- Carries three objective barrels and brings each in turn under a toy microscope's tube, with a click.
- Datum: the backplate's lower face, on the turning axis.
- Post: 5.8 across at the backplate, narrowing evenly to 5.66 at its end, 6.8 long, closed there by a 7 mm washer.
- Optical axis: 9.5 behind the turning axis.
- Ball: 4 across, pressed down with about 3 N, 17 behind the turning axis.
- Two rests, 0.3 high, stand at 15.4 radius, 30° either side of straight ahead.
- Barrels: ABS, spigots 8.0 across at the shoulder, 7.9 at the end and 5 long, fixed in the turret with solvent cement; shoulders 11 across; the longest hangs 29.5 below the turret.
- Fingers turn it by the rim with 5 N or less; it must centre itself. Grease is allowed.
- Loads: 90 N pull and 20 N sideways on a barrel.
- 100,000 a year.

Here three sockets, three click positions and a bearing must agree in angle, so they all come from one ABS moulding. It is a disc 50.5 mm across and 6.5 mm high, with a 2 mm top plate and a 2 mm rim.

The sockets are 8.1 mm across, 120° apart on the 9.5 mm radius, and run in bosses through the full height to hold the spigots square. The height leaves 0.3 mm on the post. The ball uses that up by rocking the disc over the washer against the two rests, so there is no end float.

Each dimple lies outboard of its socket, 3 mm across, with sides at 33°. The ball can climb that slope without wedging, and with grease it slides back down and centres the turret. Six groups of five small grooves round the rim give the fingers a grip.

The model, in FreeCAD:

```python
"""Turret. Z = 0 is its underside, 6.8 below the backplate's lower face. Its bore and the track of ball and rests carry silicone grease, so that the ball pulls it home"""

import FreeCAD as App
import Part
from FreeCAD import Vector
from math import cos, radians, tan

WALL = 2
ROUND = 0.6
FINE_DRAFT = 0.6
SEAT = 0.1
POST_D = 5.8
TURRET_Y = -9.5
TURRET_D = 50.5
TURRET_H = 6.5
GRIPS, GROOVES, GROOVE_STEP, GROOVE_D = 6, 5, 4, 0.9
DETENT_R, DIMPLE_D = 17, 3
DIMPLE_SLOPE = 33
BALL_D = 4
BARREL_COLLAR_D = 11
BARRELS = {"high": 29.5, "middle": 24.5, "low": 13}  # lengths
SPIGOT_D = 8


def lean(length, taper=FINE_DRAFT):
    return abs(length) * tan(radians(taper))


BALL_DROP = lean(DIMPLE_D / 2, DIMPLE_SLOPE) - BALL_D / 2 * (1 / cos(radians(DIMPLE_SLOPE)) - 1)


def boss(d, z0, z1, taper=FINE_DRAFT):
    """A boss or cored hole, d across at z0, narrowing toward z1."""
    return Part.makeCone(
        d / 2,
        d / 2 - lean(z1 - z0, taper),
        abs(z1 - z0),
        Vector(0, 0, z0),
        Vector(0, 0, z1 - z0),
    )


def polar(shape, radius, angles):
    """Copies of shape around the Z axis."""
    moved = shape.translated(Vector(radius, 0, 0))
    return [moved.rotated(Vector(0, 0, 0), Vector(0, 0, 1), angle) for angle in angles]


def edges_at(shape, z):
    """The edges that lie at height z."""
    return [e for e in shape.Edges if all(abs(v.Z - z) < 1e-5 for v in e.Vertexes)]


r, ceiling = TURRET_D / 2, TURRET_H - WALL
turret = Part.makeCone(r, r - SEAT, TURRET_H).cut(
    Part.makeCone(r - WALL, r - WALL - SEAT, ceiling)
)
turret = turret.makeFillet(1, edges_at(turret, TURRET_H))
turret = turret.makeFillet(ROUND, edges_at(turret, ceiling))

thirds = [360 / len(BARRELS) * i for i in range(len(BARRELS))]
collar = boss(BARREL_COLLAR_D, ceiling, 0)
turret = turret.multiFuse([collar] + polar(collar, -TURRET_Y, thirds)).removeSplitter()

holes = polar(boss(SPIGOT_D + SEAT, 0, TURRET_H), -TURRET_Y, thirds)
holes.append(boss(POST_D + SEAT, TURRET_H, 0))
holes += polar(
    boss(DIMPLE_D, TURRET_H, TURRET_H - BALL_DROP - SEAT, 90 - DIMPLE_SLOPE), DETENT_R, thirds
)
turret = turret.cut(holes)

groove = boss(GROOVE_D, TURRET_H, 0.5)
for grip in range(GRIPS):
    start = 360 / GRIPS * grip - GROOVE_STEP * (GROOVES // 2)
    turret = turret.cut(polar(groove, r, [start + GROOVE_STEP * i for i in range(GROOVES)]))

result = turret
Part.show(result)
```
